This part closes the underside of a toy drone's rear arm, keeps the motor seated, and is what the folded drone rests on at the nose end. Left and right arms are mirror images; 600,000 covers a year.

Datum: rotor axis and the arm's top face, x outward, z up, mm. The arm's open edge lies at z -9.7: a beam 11.4 wide from x -57, and a round pod of radius 10.8. Bosses for 1.4 x 4 screws stand at (-12, ±7.05) and (-47, 0). From x -66 to -55 the arm has an open lead channel 8 wide, to be shut.

The motor, 8 in diameter, lies from x -26.3 to -10.3 with its axis at z -5.4. A rubber pad, 2 thick, must press it upward at x -19, squeezed about 15%. The rotor shaft spins down to z -10.4. Ground is at z -19.5 with the arms open.

A hard landing puts 7 N upward on it.

I make it symmetrical about the arm's centreline, so one mould serves both hands. It is an ABS injection moulding with 0.9 mm walls.

The beam's tray is 2.3 mm deep, which puts its inner floor at z -11.1. A 2 mm pad there meets the can at -9.4 and is squeezed by 0.3 mm, or 15%. Two ribs beside the pad stop 0.15 mm short of the can, so a knock cannot crush the rubber much further. Each rib runs out into both side walls from the floor up to z -9.7; above that it is 9 mm wide, to clear the arm's walls. If it kept that width down to the floor, its ends would stand only 0.16 to 0.24 mm from the tray's side walls, and mould steel that thin and 1.4 mm deep would not last.

Under the pod the inner floor drops to z -12.3, leaving 1.9 mm below the spinning shaft. Two feet reach down to z -15.6, a round one inboard and a narrow blade outboard. They end 3.9 mm above the ground when the arms are open.

The screws clamp 1.2 mm of plastic. The inner one sits in a 4 mm bore; the other two hold ears beside the pod. A 7.6 mm wide tongue enters the lead channel and shuts it.

The part in CadQuery (millimetres):

```python
"""Foot cover."""

import math
import cadquery as cq

ARM_WALL = 0.9  # of the arms and their covers
PIN_DRAFT = 0.6  # on posts, ribs and bores
SMALL_CLEAR = 1.65
DRIVER_BORE = 4.0
SMALL_BOSS_D = 3.5
ARM_L = 79
ARM_W = 11.4
ARM_H = 12
ARM_SEAM = -9.7
ARM_ELBOW = 9
COVER_FROM = 22
POD_R = 10.8
POD_BOTTOM = -13.2
VENT_FIRST = 13.7
VENT_PITCH = 5.4
EAR_BACK, EAR_SIDE, COVER_SCREW_BACK, COVER_SEAT = 12, 7.05, 47, ARM_SEAM - 1.2
FOOT_D, FOOT_H, FOOT_OUT = 2.2, 2.4, 6.5
ROOT_WALL = 1.7
MOTOR_D = 8
MOTOR_Z = -5.4
CRADLES = [VENT_FIRST + VENT_PITCH * k for k in (0.5, 1.5)]


def tan(degrees):
    return math.tan(math.radians(degrees))


def oblong(x0, x1, half, z):
    """A rectangular wire at height z, from -half to half in y."""
    return cq.Wire.makePolygon(
        [cq.Vector(x, y, z) for x, y in ((x0, -half), (x1, -half), (x1, half), (x0, half))], close=True
    )


def rib(x0, x1, half, root, tip, draft=PIN_DRAFT):
    """A rib that has its sizes at the tip and widens toward its root."""
    grow = abs(tip - root) * tan(draft)
    return cq.Workplane(obj=cq.Solid.makeLoft(
        [oblong(x0 - grow, x1 + grow, half + grow, root), oblong(x0, x1, half, tip)], True
    ))


def across(profile, x0, x1):
    """A side profile (y, z) drawn from x0 to x1."""
    return cq.Workplane("YZ", origin=(x0, 0, 0)).polyline(profile).close().extrude(x1 - x0)


COVER_SCREWS = [(-EAR_BACK, EAR_SIDE), (-EAR_BACK, -EAR_SIDE), (-COVER_SCREW_BACK, 0)]  # from the rotor's axis


def cover_body(inset=0.0):
    """The tray under an arm, about the rotor's axis; with an inset, its hollow."""
    top, start = ARM_SEAM + inset, COVER_FROM - ARM_L
    beam = cq.Solid.makeLoft(
        [oblong(x + 1.8 * inset, -5, half - inset, z)
         for x, half, z in ((start + 3, ARM_W / 2 - 0.1, -ARM_H + inset), (start, ARM_W / 2, top))],
        True,
    )
    pod = (
        cq.Workplane("XZ")
        .polyline([
            (0, top),
            (POD_R - inset, top),
            (POD_R - 0.1 - inset, POD_BOTTOM + 0.5 + inset),
            (POD_R - 0.6 - inset, POD_BOTTOM + inset),
            (0, POD_BOTTOM + inset),
        ])
        .close()
        .revolve(360, (0, 0, 0), (0, 1, 0))
    )
    return cq.Workplane(obj=beam).union(pod)


seat, inner, tongue = COVER_SEAT, ARM_W / 2 - ARM_WALL - 0.25, ARM_W / 2 - ROOT_WALL - 0.2

ears = (
    cq.Workplane("XY", origin=(-EAR_BACK, 0, seat))
    .box(SMALL_BOSS_D, 2 * EAR_SIDE + SMALL_BOSS_D, ARM_SEAM - seat, centered=(True, True, False))
    .edges("|Z")
    .fillet(1.7)
)
foot_length = FOOT_H + 0.3
foot = cq.Workplane(obj=cq.Solid.makeCone(
    FOOT_D / 2 + foot_length * tan(8), FOOT_D / 2, foot_length,
    cq.Vector(-FOOT_OUT, 0, POD_BOTTOM + 0.3), cq.Vector(0, 0, -1),
))
ridge = across(
    [(-2, POD_BOTTOM + 0.3), (-0.4, POD_BOTTOM - FOOT_H), (0.4, POD_BOTTOM - FOOT_H), (2, POD_BOTTOM + 0.3)],
    FOOT_OUT - 0.6, FOOT_OUT + 0.6,
)
cover = cover_body().union(ears).union(foot).union(ridge).cut(cover_body(ARM_WALL))

boss = (
    cq.Workplane("XY", origin=(0, 0, -ARM_H + 0.5))
    .pushPoints(COVER_SCREWS[2:])
    .circle(DRIVER_BORE / 2 + 1)
    .extrude(ARM_SEAM + ARM_H - 0.5)
)
# closes the root's channel
closer = cq.Workplane("XY", origin=(ARM_ELBOW + 4 - ARM_L, -tongue, ARM_SEAM)).box(
    COVER_FROM + 1.8 - ARM_ELBOW - 4, 2 * tongue, ARM_WALL, centered=False
)
cover = cover.union(boss).union(closer)

wall, low, top = (ARM_W - ARM_WALL) / 2, -ARM_H + 0.5, MOTOR_Z - 2
side = [
    (wall, low),
    (wall, ARM_SEAM),
    (inner - 0.05 + (top - ARM_SEAM) * tan(PIN_DRAFT), ARM_SEAM),
    (inner - 0.05, top),
]
for back in CRADLES:  # up to the rim these ribs run into the side walls; above it they clear the arm's walls
    cradle = across(side + [(-y, z) for y, z in reversed(side)], -back - 1, -back + 1)
    cover = cover.union(cradle.intersect(rib(-back - 0.45, -back + 0.45, ARM_W / 2, low - 0.1, top + 0.1)))

motor = (
    cq.Workplane("YZ", origin=(-CRADLES[1] - 1, 0, MOTOR_Z))
    .circle((MOTOR_D + 0.3) / 2)
    .extrude(CRADLES[1] - CRADLES[0] + 2)
)
driver = (
    cq.Workplane("XY", origin=(0, 0, -ARM_H - 1))
    .pushPoints(COVER_SCREWS[2:])
    .circle(DRIVER_BORE / 2)
    .extrude(seat + ARM_H + 1)
)
screws = (
    cq.Workplane("XY", origin=(0, 0, -ARM_H))
    .pushPoints(COVER_SCREWS)
    .circle(SMALL_CLEAR / 2)
    .extrude(ARM_SEAM + 1 + ARM_H)
)

result = cover.cut(motor).cut(driver).cut(screws)
```
